Each drive wheel of a mobile robot hangs on a rocker. The rocker's pivot pin crosses between two upright supports on a steel base plate; this part is the support at the pin's head.

- Datum: the pin's axis, 20 mm above the base plate.
- Pin: shoulder 12 mm in diameter and 60 long, starting at the face of the other support. Along it come the rocker's bushed tube (49 mm with flanges), 1 mm of end play, this part, then the head.
- The tyre swings past in front, to within 17 mm of the axis. Behind, the plate is free for 40 mm.
- Load: 1,400 N upward and 500 N along the pin.
- The pin must turn freely into the other support's thread after all fabrication.
- Indoor use; 400 a year.

The pin's 60 mm shoulder, less 49 for the tube and 1 of play, leaves 10 mm for this part, so it is cut by laser from 10 mm S235 and welded to the base plate.

The front edge stands 12 mm ahead of the axis, 5 short of the tyre's limit. The foot can't grow that way, so it runs 26 mm to the rear and gives 38 mm of weld. The top is rounded at 11 mm and leaves at least 6 mm of steel round the hole: 1,400 / (2 × 6 × 10) = 12 MPa. The sideways 500 N bends the foot with 500 × 20 / (38 × 10² / 6) = 16 MPa.

Welding pulls a lug out of true, so the 12 mm hole is finished afterwards, in line with the other support's. Powder coat covers the rest.

CAD program (CadQuery, mm):

```python
"""Outer lug, drawn lying flat: the pin's axis is the z axis, x runs to the rear and y is up."""

import cadquery as cq

BASE_Z, BASE_T = 24, 8
BASE_TOP = BASE_Z + BASE_T
PIVOT_Z = 52
LUG_T = 10
LUG_R = 12
LUG_HEEL = 26
PIN_D = 12
hole = PIN_D

foot = BASE_TOP - PIVOT_Z
lug = (
    cq.Workplane("XY")
    .polyline([(-LUG_R, foot), (LUG_HEEL, foot), (LUG_R / 2 + 3, LUG_R), (-LUG_R, LUG_R)])
    .close()
    .extrude(LUG_T)
    .edges("|Z")
    .edges(">Y")
    .fillet(LUG_R - 1)
    .faces(">Z")
    .workplane(origin=(0, 0, 0))
    .hole(hole)
)

result = lug
```
